Water at 2.5 m depth, 0.25 bar, must not pass the joint between a flat metal plate and the plastic housing that it closes. The housing has a groove 2.6 mm wide and 1.5 mm deep. Its centre line is a long loop: two half circles of radius 21.7 mm about points 60 mm apart, joined by straight lines. Plate and housing touch metal to plastic when the screws are tight.

The water is outside the loop. The plate carries motors and runs at up to about 55 °C. The seal is laid in by hand before the plate goes on, and may be used again after service. 50,000 are needed each year.

The groove fixes the path, so what is left to choose is the cord and where it lies. A round cord of 2 mm stands 0.5 mm above the groove, a squeeze of 25%. It fills 3.14 of the groove's 3.9 mm², or 81%, so the rubber has somewhere to go and the plate can close fully.

The loop is moulded to a centre-line radius of 21.42 mm instead of 21.7, so the cord hugs the groove's inner wall. That keeps it in place while the plate is lowered. It is also the wall toward which outside water pushes it, so pressure does not shift it.

Silicone keeps its spring at 55 °C. It is pressed as a closed loop of the right shape; a cut and glued cord would have a joint that can leak.

CAD program (FreeCAD, mm):

```python
"""Plate gasket."""

import FreeCAD as App
import Part
from FreeCAD import Vector

PUMP_Y = 30
PLATE_CORD, PLATE_GROOVE_AT, PLATE_GROOVE = 2, 21.7, (2.6, 1.5)

radius = PLATE_GROOVE_AT - (PLATE_GROOVE[0] - PLATE_CORD) / 2 + 0.02
d = PLATE_CORD


def cord_section(y):
    """The round section of the cord, where a straight side meets an end bend."""
    circle = Part.Circle(Vector(radius, y, 0), Vector(0, 1, 0), d / 2)
    return Part.Face(Part.Wire(circle.toShape()))


# One straight side and one end bend, then the same again half a turn round
side = cord_section(-PUMP_Y).extrude(Vector(0, 2 * PUMP_Y, 0))
bend = cord_section(PUMP_Y).revolve(Vector(0, PUMP_Y, 0), Vector(0, 0, 1), 180)
opposite = [s.rotated(Vector(0, 0, 0), Vector(0, 0, 1), 180) for s in (side, bend)]

ring = side.multiFuse([bend] + opposite).removeSplitter()

result = ring
Part.show(result)
```
